- The fork of a robot's wrist: it swings about the bend axis (y) and carries the twist unit ahead (x). Origin: the wrist centre.
- Between its cheeks stands the wrist's nose, radius 69 mm, y −60 to +52.
- Left: a reducer with a 160 pilot. Its flange, 189 across, seats at y +82, with twelve M8 on a 176 circle.
- Right: a bearing, 90 × 10, at y −65 to −75.
- Outside that, two gears, 136 and 72 across, at y −95 to −108, on axes at x 0 and 100. The second runs in a sleeve 40.03 across, y −34 to −72.
- Front: the twist unit seats at x 126, with a 124 pilot and four M12 at y ±68, z ±58.
- Behind that, two mitre gears, 39 across, lead from the second gear's shaft to the twist unit. Their axes meet at x 100, y 0; their backs lie at y −34 and x 134.
- Peak torque: 2,500 N m in bend, 1,200 in twist.
- Grease inside, spatter outside. 500 yearly.

Reducer and bearing must share one axis across the nose, so both cheeks and the bridge between them are one piece. Ductile iron is stiff, and sand casting with a core between the cheeks forms the gap directly.

The cheeks and the bridge clear the nose by 3 mm. The left cheek is a disc 244 mm across, with the reducer's seat sunk into it. The right one is a flat gear room. Its pockets leave about 3 mm round and behind the gears, and a plate can close it.

Each seat is milled from its own side. The bearing's bore is 0.02 tight, with a lip 83 across as its stop. The cross sleeve is pressed into a 40 bore, so the gears' thrust can't shift it. At the front, a recess 4 mm deep centres the twist unit.

Three rooms hold grease, each with its own nipple and outlet.

The part in build123d (millimetres):

```python
"""Bending body."""

import math
from functools import cache
from typing import NamedTuple
from build123d import *

STOCK = 3
DRAFT = 1.5
LEAD_IN = 0.5
CUTTER_R = 8.5
N7 = 0.02  # how much a tight bearing seat is under size
SEAL_LEAD = (2.5, 30)  # length and angle of the lead-in that an O-ring passes
HOME_MARK = 3  # two such drill spots, one on each side of a joint, stand in line at its zero
PITCH = {3: 0.5, 4: 0.7, 5: 0.8, 6: 1, 8: 1.25, 10: 1.5, 12: 1.75, 16: 2, 20: 2.5}


class Reducer(NamedTuple):
    """Along z from the input end. The case's flange lies from seat to back; the carrier's face is at height."""
    flange: float; pilot: float; nose: float; carrier: float; seat: float; back: float; height: float; shaft: float; hollow: float


SWING_RV = Reducer(520, 460, 440, 360, 22, 62, 120, 170, 126)
ARM_RV = Reducer(325, 284, 262, 250, 22, 62, 125, 52, 0)  # shoulder and elbow
ROLL_RV = Reducer(278, 236, 232, 210, 15, 45, 80, 68, 34)  # sized by its main bearing, which holds 2950 Nm with the full load held out level, and 9000 at the elbow's peak
BEND_RV = Reducer(189, 156, 160, 132, 20, 42, 72, 20, 0)
TWIST_RV = Reducer(152, 124, 152, 114, 4, 61, 64, 12, 0)  # its case is the wrist's round end


class Pair(NamedTuple):
    module: float; pinion: int; wheel: int

    @property
    def centres(self):
        return self.module * (self.pinion + self.wheel) / 2


TRANSFER_GEARS = Pair(2, 34, 66)
TWIST_MITRE = dict(module=2, teeth=18, face=8, bore=12, hub=28, back=34, collar=17)
PANEL_T = 3.04
GREASE_BOSS = 24
NOSE_Y = (-60, 52)
CHEEK_D = 244
CHEEK_Y = (55, 110)
RIGHT_CHEEK_Y, RIGHT_BOSS, GEAR_POCKET_Y = (-112, -85), (132, -63), -92
RIGHT_CHEEK = [(-88, -40, 20), (-40, -88, 20), (55, -88, 40), (150, -46, 15), (150, 46, 15), (55, 88, 40), (-40, 88, 20), (-88, 40, 20)]
BRIDGE = [(72, -26), (116, -78, 4), (129, -80), (129, 80), (116, 78, 4), (72, 26)]
BODY_FACE, SQUARE, SQUARE_T = 126, 160, 14
SLEEVE_END = 76
BRACKET_T = 9.53
ADD = Mode.ADD
CUT = Mode.SUBTRACT
FEATURES = []


def note(kind, **sizes):
    FEATURES.append(dict(kind=kind, **sizes))


def point(axis, level, at=(0, 0)):
    """The point at that level along an axis; at gives the other two coordinates, in the order x, y, z."""
    spot = list(at)
    spot.insert("xyz".index(axis[-1]), level)
    return Vector(*spot)


def plane(way, level=0, at=(0, 0)):
    """The plane that looks along way, such as "-y"."""
    return Plane(point(way, level, at), x_dir=point(way, 0, (1, 0)), z_dir=point(way, -1 if way[0] == "-" else 1))


def place(way, level=0, at=(0, 0), turn=0):
    return plane(way, level, at).location * Rot(0, 0, turn)


def polar(radius, angle, about=(0, 0)):
    return about[0] + radius * math.cos(math.radians(angle)), about[1] + radius * math.sin(math.radians(angle))


def circle(d, count, first=0, about=(0, 0)):
    return [polar(d / 2, first + 360 * k / count, about) for k in range(count)]


def grid(us, vs):
    return [(u, v) for u in us for v in vs]


def both(size):
    return -size, size


def rect(us, vs, radius=0):
    return [(us[0], vs[0], radius), (us[1], vs[0], radius), (us[1], vs[1], radius), (us[0], vs[1], radius)]


def line(axis, level, corners, closed=True):
    """A wire through corners, each rounded with its radius."""
    spots, ends, edges = [point(axis, level, c[:2]) for c in corners], [], []
    for k, (corner, spot) in enumerate(zip(corners, spots)):
        if len(corner) < 3 or not corner[2]:
            ends.append((spot, None, spot))
            continue
        back, ahead = (spots[k - 1] - spot).normalized(), (spots[(k + 1) % len(spots)] - spot).normalized()
        half = math.acos(back.dot(ahead)) / 2
        leg, crown = corner[2] / math.tan(half), corner[2] / math.sin(half) - corner[2]
        ends.append((spot + back * leg, spot + (back + ahead).normalized() * crown, spot + ahead * leg))
    for k, (start, middle, end) in enumerate(ends):
        if middle is not None:
            edges.append(Edge.make_three_point_arc(start, middle, end))
        onward = ends[(k + 1) % len(ends)][0]
        if (closed or k + 1 < len(ends)) and (onward - end).length > 1e-6:
            edges.append(Edge.make_line(end, onward))
    return Wire(edges)


def sketch(axis, level, corners):
    return Face(line(axis, level, corners))


def slab(axis, corners, span, mode=ADD):
    """Extrudes an outline along an axis, between two levels."""
    extrude(sketch(axis, span[0], corners), span[1] - span[0], dir=point(axis, 1), mode=mode)


def drafted(axis, corners, parting, ends, edge=0):
    """A cast body: the outline at the parting, drawn with draft to each end, and rounded there."""
    inward = math.copysign(math.tan(math.radians(DRAFT)), sum(a[0] * b[1] - a[1] * b[0] for a, b in zip(corners, corners[1:] + corners[:1])))
    with BuildPart(mode=Mode.PRIVATE) as body:
        loft([sketch(axis, level, beside([corners[-1], *corners, corners[0]], inward * abs(level - parting))[1:-1]) for level in sorted([parting, *ends])], ruled=True)
        if edge:
            fillet([e for e in body.edges() if all(min(abs((e @ t).dot(point(axis, 1)) - end) for end in ends) < 0.1 for t in (0, 0.5, 1))], edge)
    return body.part


def rod(axis, d, span, at=(0, 0), mode=ADD):
    """A cylinder along an axis, or one at each of several places."""
    add([Solid.make_cylinder(d / 2, abs(span[1] - span[0]), plane(axis, min(span), spot)) for spot in (at if isinstance(at, list) else [at])], mode=mode)


def boss(axis, d, span, at=(0, 0), mode=ADD):
    """A cast boss or cored hole, d across at the end of its span, with draft."""
    spun(axis, [(0, span[0]), (d + 2 * abs(span[1] - span[0]) * math.tan(math.radians(DRAFT)), span[0]), (d, span[1]), (0, span[1])], at, mode)


def round_body(where, profile):
    return where.location * Solid.revolve(sketch("y", 0, [(c[0] / 2, *c[1:]) for c in profile]), 360, Axis.Z)


def spun(axis, profile, at=(0, 0), mode=ADD):
    """Revolves a profile about an axis."""
    add(round_body(plane(axis, 0, at), profile), mode=mode)


def beside(path, offset):
    """The corners of a path, moved to its left."""
    moved = []
    for k, corner in enumerate(path):
        ways = [(Vector(*b[:2]) - Vector(*a[:2])).normalized() for a, b in zip(path[max(k - 1, 0):k + 1], path[max(k, 1):k + 2])]
        mean = (ways[0] + ways[-1]) / (1 + ways[0].dot(ways[-1]))
        radius = max(corner[2] - offset * math.copysign(1, ways[0].cross(ways[-1]).Z), 1) if any(corner[2:]) else 0
        moved.append((corner[0] - mean.Y * offset, corner[1] + mean.X * offset, radius))
    return moved


def faced(way, level, size, at=(0, 0), height=STOCK + 2, island=0):
    """Mills a face at that level: size is a diameter, or the spans of a rectangle; island is a spigot that stays."""
    where = plane(way, level, at)
    if isinstance(size, tuple):
        extrude(sketch(way, level, rect(*size, CUTTER_R)), height, dir=where.z_dir, mode=CUT)
    else:
        add(round_body(where, [(island, 0), (size, 0), (size, height), (island, height)]), mode=CUT)
    note("faced", way=way, level=level, plane=where, size=size, height=height, island=island)


def lead_in(way, d, top, at=(0, 0), length=LEAD_IN, angle=45, room=10):
    where, mouth = plane(way, top, at), d + 2 * length * math.tan(math.radians(angle))
    add(round_body(where, [(0, -length), (d, -length), (mouth, 0), (0, 0)]), mode=CUT)
    note("lead_in", plane=where, d=d, mouth=mouth, angle=angle, room=room)


def bored(way, d, top, floor, at=(0, 0), through=False, lead=()):
    """Mills a round seat from top to floor, with a lead-in."""
    rod(way[-1], d, (top, floor), at, CUT)
    note("bored", way=way, plane=plane(way, top, at), d=d, depth=abs(top - floor), through=through)
    lead_in(way, d, top, at, *lead, room=abs(top - floor))


def holes(planes, d, depth, blind=False, reamed=False):
    """Drills into each plane; a blind hole ends in the drill's point."""
    add([round_body(p, [(0, -depth - 0.3 * d * blind), (d, -depth), (d, 1), (0, 1)]) for p in planes], mode=CUT)
    note("holes", planes=planes, d=d, depth=depth, blind=blind, reamed=reamed)


def threads(planes, d, depth, through=False, pitch=0):
    """Tapped holes; a blind one is drilled two pitches deeper."""
    pitch = pitch or PITCH[d]
    core, bottom = round(d - pitch + 0.01, 1), depth + 2 * pitch
    below = [(0, -depth)] if through else [(0, -bottom - 0.3 * core), (core, -bottom), (core, -depth)]
    add([round_body(p, below + [(d, -depth), (d, 1), (0, 1)]) for p in planes], mode=CUT)
    note("threads", planes=planes, d=d, depth=depth, through=through, pitch=pitch, core=core)


def spotfaces(planes, d, height):
    add([Solid.make_cylinder(d / 2, height, p) for p in planes], mode=CUT)
    note("spotfaces", planes=planes, d=d, height=height)


class Bolts(NamedTuple):
    """A set of like screws: their heads bear on the seats, and their thread takes hold grip below."""
    size: int
    length: int
    grip: float
    seats: list
    standard: str = "ISO4762"

    def at(self, *places):
        """The same set, seen from the frame in which its piece has these places."""
        return self._replace(seats=[Plane(where * seat.location) for where in places for seat in self.seats])

    @property
    def mouths(self):
        return [seat.offset(-self.grip) for seat in self.seats]

    @property
    def depth(self):
        return math.ceil(self.length - self.grip + 1.5 * PITCH[self.size])

    @property
    def name(self):
        return {"ISO4762": "Screw", "ISO7380": "Button screw", "ISO4026": "Set screw", "ISO4017": "Hex bolt"}[self.standard] + f" M{self.size}x{self.length}"


def bolts(size, length, way, head, grip, spots, standard="ISO4762"):
    return Bolts(size, length, grip, [plane(way, head, spot) for spot in spots], standard)


def tapped(screws, through=0):
    threads(screws.mouths, screws.size, through or screws.depth, bool(through))


def home_mark(where, depth=3):
    holes([where], HOME_MARK, depth, blind=True)


def grease_boss(seat, d=GREASE_BOSS, height=14):
    add(round_body(seat, [(0, -height), (d + 2, -height), (d, 2, 2), (0, 2)]))


def grease_way(seat, depth):
    """A spot-faced M6 seat for a grease nipple or an outlet plug, drilled through to the gear room."""
    spotfaces([seat], 15, 8)
    holes([seat], 5, depth)
    threads([seat], 6, 7)


AT_BEND_RV = place("-y", NOSE_Y[1] + BEND_RV.height, turn=60)
BRACKET_Y = RIGHT_CHEEK_Y[0] - PANEL_T - BRACKET_T
HAND_NIPPLES = [(plane("-z", -120, (0, 97)), 24), (plane("-z", -86, (10, -101)), 18), (plane("-z", -74, (112, -10)), 53)]
HAND_OUTLETS = [(plane("-x", -130, (92, 0)), 34), (plane("+z", 63, (100, -101)), 26), (plane("+z", 74, (112, -10)), 53)]
CASE_BOLTS = {
    SWING_RV: bolts(12, 60, "+z", SWING_RV.back, SWING_RV.back - SWING_RV.seat, circle(490, 18)),
    ARM_RV: bolts(12, 60, "+z", ARM_RV.back, ARM_RV.back - ARM_RV.seat, circle(305, 16)),
    ROLL_RV: bolts(10, 50, "+z", ROLL_RV.back, ROLL_RV.back - ROLL_RV.seat, circle(258, 16, 11.25)),
    BEND_RV: bolts(8, 35, "-z", BEND_RV.seat, BEND_RV.back - BEND_RV.seat, circle(176, 12)),
    TWIST_RV: bolts(6, 20, "-z", TWIST_RV.seat - 7, 7, circle(140, 16, 11.25))}
COVER_SCREWS = bolts(6, 16, "+z", CHEEK_Y[1] + 4, 4, circle(226, 8, 10))
GEAR_COVER_SCREWS = bolts(5, 12, "-y", RIGHT_CHEEK_Y[0] - PANEL_T, PANEL_T, [(-80, 0), *grid([-25], both(77)), (60, -72), (138, -36)])
BRACKET_SCREWS = bolts(5, 20, "-y", BRACKET_Y, PANEL_T + BRACKET_T, [(60, 72), (138, 36)])
HOUSING_BOLTS = bolts(12, 30, "+x", BODY_FACE + SQUARE_T, SQUARE_T, grid(both(68), both(58)))


def tip_d(pair, teeth):
    return pair.module * (teeth + 2)


@cache
def bending_body_casting():
    cross = TRANSFER_GEARS.centres
    with BuildPart() as body:
        spun("y", [(0, CHEEK_Y[0]), (CHEEK_D - 4, CHEEK_Y[0], 8), (CHEEK_D, CHEEK_Y[1] + STOCK), (0, CHEEK_Y[1] + STOCK)])
        slab("y", [(50, -104), (116, -79, 20), (BODY_FACE + STOCK, -79), (BODY_FACE + STOCK, 79), (116, 79, 20), (50, 104)], (CHEEK_Y[0] + 1, 92))
        slab("y", BRIDGE, (RIGHT_CHEEK_Y[1] - 1, SQUARE / 2))
        add(drafted("y", RIGHT_CHEEK, RIGHT_CHEEK_Y[0] - STOCK, RIGHT_CHEEK_Y[1:], edge=4))
        half = RIGHT_BOSS[0] / 2
        add(drafted("y", [(-half, -half, half - 1), (BODY_FACE - 2, -half - 6), (BODY_FACE - 2, half + 6), (-half, half, half - 1)], RIGHT_CHEEK_Y[1] - 2, RIGHT_BOSS[1:]))
        grease_boss(HAND_OUTLETS[0][0], 30)
        for seat, _ in (HAND_NIPPLES[2], HAND_OUTLETS[2]):
            grease_boss(seat, 18, 18)
        boss("y", BEND_RV.flange + 9, (CHEEK_Y[1] + 4, NOSE_Y[1] + BEND_RV.height - BEND_RV.back + STOCK), mode=CUT)
        boss("y", BEND_RV.nose - 8, (CHEEK_Y[1], CHEEK_Y[0] - 1), mode=CUT)
        for teeth, x in ((TRANSFER_GEARS.wheel, 0), (TRANSFER_GEARS.pinion, cross)):
            boss("y", tip_d(TRANSFER_GEARS, teeth) + 7, (RIGHT_CHEEK_Y[0] - 4, GEAR_POCKET_Y), (x, 0), CUT)
        rod("y", 32, (GEAR_POCKET_Y - 1, 0), (cross, 0), CUT)
        rod("y", 83, (GEAR_POCKET_Y - 1, RIGHT_BOSS[1] + 1), mode=CUT)
        slab("x", rect((-TWIST_MITRE["back"], 26), both(23), 6), (cross - 22, BODY_FACE + 4), CUT)
    return body.part


@cache
def make_bending_body():
    cross, seat = (TRANSFER_GEARS.centres, 0), NOSE_Y[1] + BEND_RV.height - BEND_RV.back
    with BuildPart() as body:
        add(bending_body_casting())
        faced("+y", CHEEK_Y[1], CHEEK_D + 6)
        faced("+y", seat, BEND_RV.flange + 4)
        bored("+y", BEND_RV.nose, seat, CHEEK_Y[0] - 1, lead=SEAL_LEAD)
        faced("-y", RIGHT_CHEEK_Y[0], ((-94, 156), both(94)))
        bored("-y", 90 - N7, GEAR_POCKET_Y, RIGHT_BOSS[1] - 2)
        bored("-y", 47, GEAR_POCKET_Y, 4 - SLEEVE_END, cross)
        bored("-y", 40, 4 - SLEEVE_END, 7 - TWIST_MITRE["back"], cross, through=True)
        faced("+x", BODY_FACE, ((-SQUARE / 2 - 3, 102), both(SQUARE / 2 + 10)))
        bored("+x", TWIST_RV.pilot, BODY_FACE, BODY_FACE - 4)
        tapped(CASE_BOLTS[BEND_RV].at(AT_BEND_RV))
        tapped(COVER_SCREWS.at(place("+y")))
        tapped(GEAR_COVER_SCREWS)
        tapped(BRACKET_SCREWS)
        tapped(HOUSING_BOLTS)
        home_mark(plane("+z", RIGHT_BOSS[0] / 2 + 2, (0, RIGHT_BOSS[1] - 5)), 4)
        for way in HAND_NIPPLES + HAND_OUTLETS:
            grease_way(*way)
    return body.part


result = make_bending_body()
```
